- This nut rises on a screw and clamps a wire against the underside of a fixed brass plate. 80,000 a year.
- Screw: M5 × 0.8, turned from above with 2 N m. Measured down from the plate's underside, its thread ends at 6.8 mm and a plain 3.8 mm pilot at 8.8 mm.
- Pocket, from the screw's axis: walls 6.1 mm away on both sides of the wire's direction. Along the wire, an end wall at 5.4 mm and the next nut's space from 6 mm. Floor 9.5 mm below the plate. The pocket must stop the nut turning.
- Wire: a 3.2 mm ferrule lying straight beside the thread, on one side only. It must go in freely and not slip out.
- Clamping force: up to 1.5 kN, off centre.
- Indoor cabinet air.

At 80,000 a year a small steel block is a cold-forming job: formed from wire in C10C, pierced, tapped and zinc plated.

In plan it is 12 × 10 mm with 1 mm corners. The 12 mm width leaves 0.1 mm to each pocket wall, so the nut turns only a few degrees before its 10 mm sides bear on them. The 10 mm length keeps it off the end wall and out of its neighbour's space.

Thickness is a balance between thread and opening. At 5 mm it is tapped for one full diameter, and on the pocket's floor it still leaves 9.5 − 5 = 4.5 mm under the plate. With 6 mm, a ferrule would have no room to spare over the tooth.

Not all of the thread works on a ferrule. The nut's top then stands 3.2 + 0.3 = 3.5 mm below the plate and the screw's thread ends at 6.8 mm, so 3.3 mm engage. At about 10 mm² of shear area per millimetre, 1.5 kN makes 1500 / 33 = 45 MPa on average. That is about a fifth of what C10C bears in shear, which leaves room for the off-centre pull to load one side harder.

That tooth is a ring 0.3 mm high at 5.5 mm radius. The 10 mm length trims it to an arc on each side. A wire beside the thread crosses its arc twice, so it is bitten at two places and can't easily creep outward.

CAD program (OpenSCAD, mm):

```openscad
// Pressure nut. z = 0 is its own underside, z points up to the plate, and the wire runs along y.

$fn = 96;

THREAD = 5;
NUT_W = 12;
NUT_L = 10;
NUT_T = 5;
NUT_R = 1;
TOOTH_R = 5.5;
TOOTH_W = 0.8;
TOOTH_H = 0.3;
eps = 0.01;

module rounded_rectangle(w, l, r) {
    offset(r = r)
        square([w - 2 * r, l - 2 * r], center = true);
}

// Ring tooth profile with 45 degree flanks
module tooth() {
    polygon([
        [-TOOTH_W / 2, 0],
        [TOOTH_W / 2, 0],
        [TOOTH_W / 2 - TOOTH_H, TOOTH_H],
        [-TOOTH_W / 2 + TOOTH_H, TOOTH_H]
    ]);
}

// Rises on its screw and squeezes the wire against the plate; its ring tooth bites the wire and keeps it by the screw
module nut() {
    intersection() {
        rotate_extrude()
            union() {
                translate([THREAD / 2, 0])
                    square([NUT_W, NUT_T]);
                translate([TOOTH_R, NUT_T])
                    tooth();
            }
        translate([0, 0, -eps])
            linear_extrude(height = 2 * NUT_T)
                rounded_rectangle(NUT_W, NUT_L, NUT_R);
    }
}

nut();
```
